- Body of a robot arm's large joint: holds gear, motor and electronics, and carries the next link on a side port. 12,000 a year.
- Datum: joint axis Z (toward the lid) crosses port axis X. Skin 116 mm across on both.
- Gear: 110 mm across, enters at z = −62.9, seats at −24; twelve M4 screws from 0° and, at 15°, a 3 mm dowel, all on radius 51. A 0.8 mm sealing ring, radius 56.7 to 58, lies in a rebate at the mouth, its outer face at z = −62.9.
- Motor stator: 76 mm across, bonded, ends at z = 4. It sheds its heat here. Its leads (radius 30) and an encoder plug (radius 50.5) pass to the board at 255°.
- Circuit board: underside at z = 16, four M3 threads on radius 49, from 45°. Its bridge gives off 6 W into a soft pad, which lies on the housing at z = 13, radius 17 to 39.5, from 272° to 356°.
- Brake solenoid: M10 x 1, radius 25, opposite the port, seated at z = 15.6; about 1,000 N sideways.
- Port: face at x = 68.9 for a V-clamp; lip 90 mm across, 2 thick, 15° flank, neck 84, shoulder 6 back; two 4 mm dowels on radius 38, at 0° (toward the lid) and 157.5° from there, turning toward −Y. Wires pass through.
- Lid: plane rim, z = 18 at the back, 62 over the port.
- Overload: 205 N m. Dust, splashes.

Milling this from solid would start with a block of nearly 5 kg, 12,000 times a year. I die-cast it in A380 and machine only the seats, the port's flange and the holes.

Three cores form it: lid side, gear side and port. They draw with at least 1.2° of draft, and the bored seats get 0.3 mm of stock at their mouths, more further in. The lid-side wall is 2.5 mm at the top of the rim and thickens inward. Boring for the gear leaves 3 mm of skin.

A 7 mm deck takes the gear's screws. At 4.5 N m each pulls 5.6 kN, so friction holds 12 × 5.6 × 0.15 × 51 = 514 N m, well over the overload. A 3 mm sleeve round the stator and a 3 mm bulkhead above it lead the heat out.

The solenoid's boss is drawn out to the motor sleeve, which takes the pin's side load. Ribs rise to the board's threads. Pockets between ribs thin the port's skin to 3 to 4 mm. The wall round its bore stays about 7 mm thick, as the clamp's lip is turned from it.

CAD program (CadQuery, mm):

```python
"""Large housing."""

from math import cos, pi, radians, sin, sqrt, tan
import cadquery as cq

R, SEAM, FACE = 58, 62.9, 68.9
RIM, FLANK, CROTCH = (18, 62), 20, 3
POST_R, POSTS = 49, (45, 135, 225, 315)
# size 25 gear
GEAR_R, SCREW = 55, 4
PLATE_TOP, DECK = -24, 7
GEAR_BOLT_R, GEAR_BOLTS, GEAR_DOWEL = 51, range(0, 360, 30), 15
# shaft
ROTOR_SEAT = 24
# motor, board, brake and encoders
STATOR_R, STACK_TOP = 38, 4
LEAD_R, LEAD_ANGLE = 31, 255
BULKHEAD = (10, 13)
BOARD_Z = 16
WINDOW = (20, 28)
SOLENOID_R, SOLENOID_ANGLE = 25, 180

PITCH = {3: 0.5}
LEAD_IN = 0.4
GEAR_DOWEL_HOLE = 3.2
PLUG_WAY = 5.8
DIE_DRAFT = 1.2
TAPER = tan(radians(DIE_DRAFT))
CAST_STOCK = 0.5
WALL, SLEEVE_WALL, RIB = 2.5, 3, 6
PORT_RIBS, PORT_RIB, PORT_FLOOR = range(0, 180, 45), 2.5, 26
WINDOW_FOOT, TEE_REACH = -10, 110
BOARD = 1.6
STUD_D = 10
SOLENOID_BOSS = 15
SOLENOID_SEAT = -2
NECK_LENGTH, LIP_IN, NECK_IN, LIP, V_ANGLE = 6, 13, 16, 2, 15
LIP_ROOT = LIP + (NECK_IN - LIP_IN) * tan(radians(V_ANGLE))
DOWEL_IN = 20
DOWEL_D = 4
DOWEL_DEPTH = 5
DOWEL_TIGHT = DOWEL_D - 0.02
DOWEL_ANGLES = (0, 157.5)  # uneven, so that a connection closes one way only
PORT_BORE_R = 39.5
SLIDE_RING, SLIDE_RING_WIDTH, MOUTH_BACK = 0.8, 1.3, 0.3

PORT = cq.Plane(origin=(0, 0, 0), xDir=(0, 0, 1), normal=(1, 0, 0))
PORT_SECTION = cq.Plane(origin=(0, 0, 0), xDir=(0, 0, 1), normal=(0, 1, 0))


def polar(r, angle):
    return r * cos(radians(angle)), r * sin(radians(angle))


def circle_of(r, angles):
    return [polar(r, a) for a in angles]


def broken(corners):
    """An outline in which each corner (r, z, c) is chamfered by c."""
    points = []
    for k, (r, z, *c) in enumerate(corners):
        here = cq.Vector(r, z)
        near = [cq.Vector(*corners[k - 1][:2]), cq.Vector(*corners[(k + 1) % len(corners)][:2])]
        points += [(here + (n - here).normalized() * c[0]).toTuple()[:2] for n in near] if c else [(r, z)]
    return points


def turned(corners, plane="XZ"):
    """A turned piece from its (radius, height) corners."""
    return cq.Workplane(plane).polyline(broken(corners)).close().revolve(360, (0, 0, 0), (0, 1, 0))


def holes(points, d, start, end, plane="XY"):
    """Holes along the plane's normal, from one height to another."""
    return cq.Workplane(plane).workplane(offset=start).pushPoints(points).circle(d / 2).extrude(end - start)


def crossing():
    """The middle of the tee, with the blends between barrel and port."""
    edge, steps = R + CROTCH, 24
    lean = (edge - FLANK) / R
    angles = [k * pi / 2 / steps for k in range(steps + 1)]

    # the blend is an arc in every plane across Y
    net = []
    for a in angles:
        centre = FLANK + (edge - FLANK) * cos(a)
        radius = centre - R * cos(a)
        net.append([cq.Vector(centre - radius * cos(b), R * sin(a), centre - radius * sin(b)) for b in angles])
    faces = [cq.Face.makeSplineApprox(net, tol=1e-4, minDeg=3, maxDeg=8)]
    faces += [f.mirror("XZ") for f in faces]
    faces += [f.mirror("XY") for f in faces]

    edges = [e for f in faces for e in f.Edges()]
    for start, end in (
        ((0, -R, FLANK), (0, R, FLANK)),
        ((0, -R, -FLANK), (0, R, -FLANK)),
        ((FLANK, -R, 0), (FLANK, R, 0)),
        ((0, R, -FLANK), (0, R, FLANK)),
        ((0, -R, -FLANK), (0, -R, FLANK)),
    ):
        edges.append(cq.Edge.makeLine(cq.Vector(*start), cq.Vector(*end)))

    for origin, normal in (
        ((0, R, 0), (0, 1, 0)),  # the flats between the blends
        ((0, -R, 0), (0, 1, 0)),
        ((0, 0, 0), (1, 0, 0)),  # toward the barrel
        ((0, 0, FLANK), (-lean, 0, 1)),
        ((0, 0, -FLANK), (lean, 0, 1)),
        ((FLANK, 0, 0), (1, 0, -lean)),  # toward the port
        ((FLANK, 0, 0), (1, 0, lean)),
    ):
        origin, normal = cq.Vector(*origin), cq.Vector(*normal)
        rim = [
            e for e in edges
            if all(abs((p - origin).dot(normal)) < 0.001 for p in (e.startPoint(), e.Center(), e.endPoint()))
        ]
        faces.append(cq.Face.makeFromWires(cq.Wire.assembleEdges(rim)))

    return cq.Workplane(obj=cq.Solid.makeSolid(cq.Shell.makeShell(faces)))


def tee():
    """A barrel along Z and a port along X of one radius; the blend widens from the crotch to the flanks."""
    far = 2 * (R + CROTCH) - FLANK
    beside_barrel = (
        cq.Workplane("XZ")
        .polyline([(0, FLANK), (2 * R, far), (2 * R, -far), (0, -FLANK)])
        .close()
        .extrude(2 * R, both=True)
    )
    behind_port = (
        cq.Workplane("XZ")
        .polyline([(FLANK, 0), (far, 2 * R), (-R, 2 * R), (-R, -2 * R), (far, -2 * R)])
        .close()
        .extrude(2 * R, both=True)
    )
    barrel = cq.Workplane("XY").circle(R).extrude(TEE_REACH, both=True).cut(beside_barrel)
    port = cq.Workplane("YZ").circle(R).extrude(TEE_REACH).cut(behind_port)
    return barrel.union(crossing(), glue=True, tol=1e-3).union(port, glue=True, tol=1e-3)


def lid_side_room():
    """The room round the motor sleeve, open toward the lid."""
    floor, top = PLATE_TOP + DECK, RIM[1] + 1
    sleeve, roof = STATOR_R + SLEEVE_WALL, BULKHEAD[1]
    room = turned([(0, top), (R - WALL, top), (R - WALL - (top - floor) * TAPER, floor),
                   (sleeve + (roof - floor) * TAPER, floor, 1), (sleeve, roof, 1), (0, roof)])
    ribs = (  # ribs that carry the board
        cq.Workplane("XY", origin=(0, 0, BOARD_Z))
        .polarArray(POST_R + 8, POSTS[0], 360, len(POSTS))
        .slot2D(16 + RIB, RIB)
        .extrude(floor - BOARD_Z - 1, taper=-DIE_DRAFT)
    )
    # how far the solenoid's boss is drawn out toward the motor sleeve
    pad, seat = STATOR_R + 1 - SOLENOID_BOSS / 2 - SOLENOID_R, BOARD_Z + BOARD + SOLENOID_SEAT
    boss = (  # leads the brake pin's load into the motor sleeve
        cq.Workplane("XY", origin=(0, 0, seat))
        .pushPoints([polar(SOLENOID_R + pad / 2, SOLENOID_ANGLE)])
        .slot2D(pad + SOLENOID_BOSS, SOLENOID_BOSS, SOLENOID_ANGLE)
        .extrude(roof - seat, taper=-3)
    )
    leads = (  # way for the motor leads
        cq.Workplane("XY", origin=(0, 0, roof + 1))
        .pushPoints([polar(LEAD_R - 1, LEAD_ANGLE)])
        .circle(5.5)
        .extrude(BULKHEAD[0] - roof - 1, taper=3)
    )
    return room.cut(ribs).cut(boss).union(leads)


def gear_side_room():
    """The cored room for gear and motor, as cast."""
    mouth, deck, roof = -SEAM - CAST_STOCK, PLATE_TOP - CAST_STOCK, BULKHEAD[0]
    gear, motor, shaft = GEAR_R - 0.3, STATOR_R - 0.3, ROTOR_SEAT / 2 + 2.5
    return turned([(0, mouth), (gear, mouth), (gear - (deck - mouth) * TAPER, deck), (motor, deck),
                   (motor - (roof - deck) * TAPER, roof, 0.5), (shaft, roof), (shaft - 0.2, BULKHEAD[1]), (0, BULKHEAD[1])])


def port_room():
    """The ribbed pockets of the side port and the window for the wires."""
    end, floor = SEAM + NECK_LENGTH + CAST_STOCK, PORT_FLOOR
    inner, outer, lean = R - LIP_IN + 1, R - 3, (end - floor) * TAPER
    room = turned([(inner, end), (outer, end), (outer - lean, floor), (inner + lean, floor)], PORT_SECTION)
    rib = cq.Workplane(PORT).workplane(offset=end).rect(2 * R, PORT_RIB).extrude(floor - end - 1, taper=-DIE_DRAFT)
    for angle in PORT_RIBS:
        room = room.cut(rib.rotate((0, 0, 0), (1, 0, 0), angle))
    room = room.union(turned([(0, end), (PORT_BORE_R, end), (PORT_BORE_R - lean, floor), (0, floor)], PORT_SECTION))
    bosses = (  # bosses for the dowels
        cq.Workplane(PORT)
        .workplane(offset=end)
        .pushPoints(circle_of(R - DOWEL_IN, DOWEL_ANGLES))
        .circle(DOWEL_D)
        .extrude(-22, taper=-DIE_DRAFT)
    )
    barrel = cq.Workplane("XY").cylinder(4 * R, R).rotate((0, 0, 0), (0, 0, 1), 180)
    width, head = WINDOW
    window = (
        cq.Workplane(PORT)
        .workplane(offset=R + 1)
        .center((head + WINDOW_FOOT) / 2, 0)
        .placeSketch(cq.Sketch().rect(head - WINDOW_FOOT, width).vertices().fillet(5))
        .extrude(-7, taper=3)
    )
    return room.cut(bosses).cut(barrel).union(window)


def housing_casting():
    # the rim slants from the back of the barrel up to the port
    low, high = RIM
    mouth, end, back = -SEAM - CAST_STOCK, SEAM + CAST_STOCK, -R - 5
    rim = [(x, (low + high) / 2 + x * (high - low) / (2 * R)) for x in (end, back)]
    bounds = cq.Workplane("XZ").polyline([(back, mouth), (end, mouth), *rim]).close().extrude(2 * R, both=True)
    neck = cq.Workplane(PORT).workplane(offset=end).circle(R - LIP_IN + CAST_STOCK + 0.2).extrude(NECK_LENGTH)
    casting = tee().intersect(bounds).union(neck)
    for room in (lid_side_room(), gear_side_room(), port_room()):
        casting = casting.cut(room)
    return casting


housing = housing_casting()

# the bored seats for slide ring, gear and stator, from the mouth inward
mouth = MOUTH_BACK - SEAM  # clears the next link's collar or clamp
housing = housing.cut(turned([
    (0, -SEAM - 1), (R + 1, -SEAM - 1), (R + 1, SLIDE_RING - SEAM),
    (R - SLIDE_RING_WIDTH, SLIDE_RING - SEAM), (R - SLIDE_RING_WIDTH, mouth),
    (GEAR_R + LEAD_IN, mouth), (GEAR_R, mouth + LEAD_IN), (GEAR_R, PLATE_TOP),
    (STATOR_R + LEAD_IN, PLATE_TOP), (STATOR_R, PLATE_TOP + LEAD_IN), (STATOR_R, STACK_TOP), (0, STACK_TOP),
]))

# lip and neck of the port, from the mating face to the shoulder
housing = housing.cut(turned([
    (0, FACE + 1), (0, FACE), (R - LIP_IN, FACE, 0.3), (R - LIP_IN, FACE - LIP),
    (R - NECK_IN, FACE - LIP_ROOT), (R - NECK_IN, FACE - NECK_LENGTH), (R + 1, SEAM), (R + 1, FACE + 1),
], PORT_SECTION))

# blind pin holes, with the drilled hole a little deeper
dowels = circle_of(R - DOWEL_IN, DOWEL_ANGLES)
housing = housing.cut(holes(dowels, DOWEL_TIGHT, FACE, FACE - DOWEL_DEPTH, PORT))
housing = housing.cut(holes(dowels, DOWEL_TIGHT - 0.2, FACE, FACE - DOWEL_DEPTH - 0.5, PORT))

for places, d in (
    (circle_of(GEAR_BOLT_R, GEAR_BOLTS), SCREW),
    ([polar(GEAR_BOLT_R - 0.5, LEAD_ANGLE)], PLUG_WAY),  # where the output encoder's plug passes the deck
    ([polar(GEAR_BOLT_R, GEAR_DOWEL)], GEAR_DOWEL_HOLE),
):
    housing = housing.cut(holes(places, d, PLATE_TOP, PLATE_TOP + DECK + 1))

# blind threads, with the core hole two pitches deeper
posts = circle_of(POST_R, POSTS)
housing = housing.cut(holes(posts, 3, BOARD_Z, BOARD_Z - 7))
housing = housing.cut(holes(posts, 3 - PITCH[3], BOARD_Z, BOARD_Z - 7 - 2 * PITCH[3]))

housing = housing.cut(holes([polar(SOLENOID_R, SOLENOID_ANGLE)], STUD_D, BOARD_Z, BULKHEAD[0]))

result = housing
```
